One piece must take a servo's drive from its gears to the horn: 0.64 N m at stall, with 64 N sideways at height 16.9 (zero is the lower bearing's underside). It runs in a 5×8×2.5 mm bearing at 0, whose inner ring sits on a fixed post, and a 6×10×2.5 one at 10.4 in the case; a 10-tooth pinion (module 0.6, 20°, shift 0.14, tip 7.54 mm) drives it at 2.7:1 and 11.25 mm centres from 1.3 to 6.65, where a 15 mm wheel on that axis begins, and the case leaves 18 mm across. The horn needs a 25-tooth spline, 5.9 across, from 13.9 to 17.9, with a 2.6 mm screw; a sensor shaft, 3 mm with flats 2 apart, comes up through the post to 5.8 and must turn without play, and case shoulders from 6.65 up, outside 5.2 mm radius, limit travel to 95° each way; 100,000 yearly.

Wheel, shaft and spline are moulded together in PA6-GF30, so no joint has to carry the torque. The spline, hollow for the horn screw, sees about 22 MPa in shear at stall.

The lower bearing's outer ring is pressed into a 7.97 mm recess under the wheel's web, partly inside the rim, which saves height. The upper one slides on a 5.99 mm journal. The 27-tooth wheel is 4.9 mm wide and stops 0.45 mm below the wheel above. It is cored from both sides, leaving a 2 mm web and 1.5 mm under the roots, for an even section.

A funnel leads the sensor's shaft into its socket, where four pointed ribs, 0.09 mm tight across the flats, take up the play. The socket ends 3.1 mm below the horn screw's 2.15 mm pilot hole, so the shaft stays solid between them. A nub 2 mm wide rises from the web to meet the case's shoulders at up to 7.1 mm radius.

The model, in CadQuery:

```python
"""Output gear."""

import math
import cadquery as cq


class Teeth:
    def __init__(self, module, count, shift, tip_d, root_d):
        self.module, self.count, self.shift = module, count, shift
        self.tip_d, self.root_d = tip_d, root_d


class Bearing:
    def __init__(self, bore, outside, width, inner_ring, outer_ring):
        self.bore, self.outside, self.width = bore, outside, width
        self.inner_ring, self.outer_ring = inner_ring, outer_ring


DRAFT = 0.6
LEAD_IN = 0.3  # chamfer at seats and sockets
DECK_Z, DECK_T = 23.0, 1.6
DECK_UNDER = DECK_Z - DECK_T
PRESSURE_ANGLE = 20
OUTPUT_WHEEL = Teeth(0.6, 27, -0.03, 17.16, 14.66)
WHEEL_GAP = 0.45
FIRST_WHEEL_T, SECOND_WHEEL_T, OUTPUT_WHEEL_T, THIRD_WHEEL_T = 1.0, 1.7, 4.9, 3.3
FIRST_Z = DECK_Z + 0.3
SECOND_Z = FIRST_Z + FIRST_WHEEL_T + WHEEL_GAP
THIRD_Z = SECOND_Z + SECOND_WHEEL_T + WHEEL_GAP  # the output wheel begins here too
THIRD_WHEEL_Z = THIRD_Z + OUTPUT_WHEEL_T + WHEEL_GAP
GEAR_TOP = THIRD_WHEEL_Z + THIRD_WHEEL_T
OUTPUT_RIM_T = 1.5
UPPER_BEARING, LOWER_BEARING = Bearing(6, 10, 2.5, 7.0, 8.8), Bearing(5, 8, 2.5, 5.8, 7.1)
UPPER_BEARING_Z, LOWER_BEARING_Z = GEAR_TOP + WHEEL_GAP, 25.6
BEARING_PRESS, BEARING_SLIP, BEARING_FLOAT = 0.03, 0.01, 0.15
SPLINE_TEETH, SPLINE_D, SPLINE_ROOT_D, SPLINE_L, SPLINE_TOP = 25, 5.9, 5.3, 4.0, 43.5
HORN_HOLE_D, HORN_HOLE_DEPTH = 2.15, 7.5
OUTPUT_WEB_Z, OUTPUT_WEB_T, OUTPUT_HUB_D, COLLAR_D = 28.2, 2.0, 9.8, 6.7
NUB_W = 2.0
NUB_R = 7.1
NUB_TOP = 35.0
POT_SHAFT_D = 3
POT_SHAFT_L = 10
POT_FLATS = 2
POT_SOCKET_PLAY, POT_SOCKET_LEAD_IN = 0.1, 0.5
GRIP_RIB_R, GRIP_RIB_PITCH, GRIP_L, GRIP = 0.2, 1.6, 1.5, 0.09


def level(z):
    return cq.Workplane("XY", origin=(0, 0, z))


def polar(radius, angle):
    return radius * math.cos(angle), radius * math.sin(angle)


def gear_outline(teeth, z, first_tooth=0.0):
    """Involute spur teeth with full round roots, at height z; one tooth points at first_tooth degrees."""
    pressure, step = math.radians(PRESSURE_ANGLE), 2 * math.pi / teeth.count
    base_r, tip_r, root_r = teeth.module * teeth.count / 2 * math.cos(pressure), teeth.tip_d / 2, teeth.root_d / 2
    half_at_base = (math.pi / 2 + 2 * teeth.shift * math.tan(pressure)) / teeth.count + math.tan(pressure) - pressure

    def flank(roll):
        """Radius and half angle of the tooth, where the involute has unrolled so far."""
        return base_r * math.hypot(1, roll), half_at_base - roll + math.atan(roll)

    def root_under(roll):
        """The lowest radius of the arc that touches both flanks of a gap there."""
        slope = step / 2 - half_at_base + roll
        return base_r * (1 / math.cos(slope) - math.tan(slope) + roll)

    tip_roll = math.sqrt((tip_r / base_r) ** 2 - 1)
    foot_roll = min((tip_roll * k / 500 for k in range(500)), key=lambda roll: abs(root_under(roll) - root_r))
    spots = [flank(math.sqrt(foot_roll ** 2 + (tip_roll ** 2 - foot_roll ** 2) * (k / 5) ** 1.5)) for k in range(6)]
    foot_r, foot_half = spots[0]
    start = math.radians(first_tooth)
    outline = level(z).moveTo(*polar(foot_r, start - foot_half))
    for k in range(teeth.count):
        turn = start + k * step
        rising = [polar(r, turn - half) for r, half in spots]
        falling = [polar(r, turn + half) for r, half in reversed(spots)]
        outline = (
            outline.spline(rising[1:], includeCurrent=True)
            .threePointArc(polar(tip_r, turn), falling[0])
            .spline(falling[1:], includeCurrent=True)
            .threePointArc(polar(root_r, turn + step / 2), polar(foot_r, turn + step - foot_half))
        )
    return outline.close()


def turned(points):
    """A closed (radius, z) outline, revolved about the upright axis."""
    return cq.Workplane("XZ").polyline(points).close().revolve()


def socket(diameter, mouth, floor):
    """A straight round hole from mouth to floor, with its lead-in."""
    r, way = diameter / 2, math.copysign(1, floor - mouth)
    return turned([(0, mouth), (r + LEAD_IN / 2, mouth), (r, mouth + way * LEAD_IN), (r, floor), (0, floor)])


def pot_socket(workplane, play):
    """Outline of the potentiometer's flatted shaft."""
    r, x = (POT_SHAFT_D + play) / 2 + 0.05, (POT_FLATS + play) / 2
    y = math.sqrt(r ** 2 - x ** 2)
    return (
        workplane.moveTo(x, -y)
        .lineTo(x, y)
        .threePointArc((0, r), (-x, y))
        .lineTo(-x, -y)
        .threePointArc((0, -r), (x, -y))
        .close()
    )


def own(z):
    return z - LOWER_BEARING_Z


wheel_z, wheel_top = own(THIRD_Z), own(THIRD_Z + OUTPUT_WHEEL_T)
web_z, web_top = own(OUTPUT_WEB_Z), own(OUTPUT_WEB_Z + OUTPUT_WEB_T)
rim, hub, collar = OUTPUT_WHEEL.root_d / 2 - OUTPUT_RIM_T, OUTPUT_HUB_D / 2, COLLAR_D / 2
journal, spline_z, top = (UPPER_BEARING.bore - BEARING_SLIP) / 2, own(SPLINE_TOP - SPLINE_L), own(SPLINE_TOP)
shoulder, pot_top = own(UPPER_BEARING_Z - BEARING_FLOAT), own(DECK_UNDER + POT_SHAFT_L)

# wheel, cored from both sides, with the hub of the lower bearing
gear = (
    gear_outline(OUTPUT_WHEEL, wheel_z, 90).extrude(OUTPUT_WHEEL_T)
    .cut(turned([(0, wheel_z), (rim, wheel_z), (rim - 0.03, web_z), (0, web_z)]))
    .cut(turned([(0, web_top), (rim - 0.1, web_top), (rim, wheel_top), (0, wheel_top)]))
    .union(turned([(0, 0), (hub, 0), (hub + 0.03, web_z), (collar + 0.07, web_top), (collar, shoulder), (journal, shoulder),
                   (journal, spline_z - LEAD_IN), (SPLINE_D / 2, spline_z), (0, spline_z)]))
)

# stop nub
nub = level(web_top).moveTo(0, NUB_R / 2).rect(NUB_W, NUB_R).extrude(own(NUB_TOP) - web_top, taper=DRAFT)
gear = gear.union(nub)

# spline and the horn screw's hole
step = 2 * math.pi / SPLINE_TEETH
spline_points = [polar(d / 2, (k + part) * step) for k in range(SPLINE_TEETH)
                 for d, part in ((SPLINE_D, -0.12), (SPLINE_D, 0.12), (SPLINE_ROOT_D, 0.42), (SPLINE_ROOT_D, 0.58))]
gear = (
    gear.union(level(spline_z).polyline(spline_points).close().extrude(SPLINE_L))
    .cut(turned([(SPLINE_ROOT_D / 2 + 0.05, top), (SPLINE_D / 2 + 0.1, top - 0.35), (SPLINE_D / 2 + 0.1, top)]))
    .cut(socket(HORN_HOLE_D, top, top - HORN_HOLE_DEPTH))
)

# seat of the lower bearing, clear of its inner ring
relief = LOWER_BEARING.width + 0.35
gear = (
    gear.cut(socket(LOWER_BEARING.outside - BEARING_PRESS, 0, LOWER_BEARING.width))
    .cut(level(0).circle(LOWER_BEARING.outer_ring / 2).extrude(relief))
)

# socket for the potentiometer's flats, with a funnel and four pointed ribs
throat, roof = relief + POT_SOCKET_LEAD_IN, pot_top + 1.5
funnel_mouth = pot_socket(level(relief), POT_SOCKET_PLAY + 2 * POT_SOCKET_LEAD_IN)
funnel = pot_socket(funnel_mouth.workplane(offset=POT_SOCKET_LEAD_IN), POT_SOCKET_PLAY).loft()
gear = gear.cut(funnel).cut(pot_socket(level(throat), POT_SOCKET_PLAY).extrude(roof - throat))

rib_z = pot_top - GRIP_L
rib = turned([(0, rib_z - POT_SOCKET_LEAD_IN), (GRIP_RIB_R / 2, rib_z - POT_SOCKET_LEAD_IN), (GRIP_RIB_R, rib_z),
              (GRIP_RIB_R, roof), (0, roof)]).val()
ribs = (
    cq.Workplane("XY")
    .rarray(POT_FLATS - GRIP + 2 * GRIP_RIB_R, GRIP_RIB_PITCH, 2, 2)
    .eachpoint(lambda place: rib.moved(place))
)
result = gear.union(ribs)
```
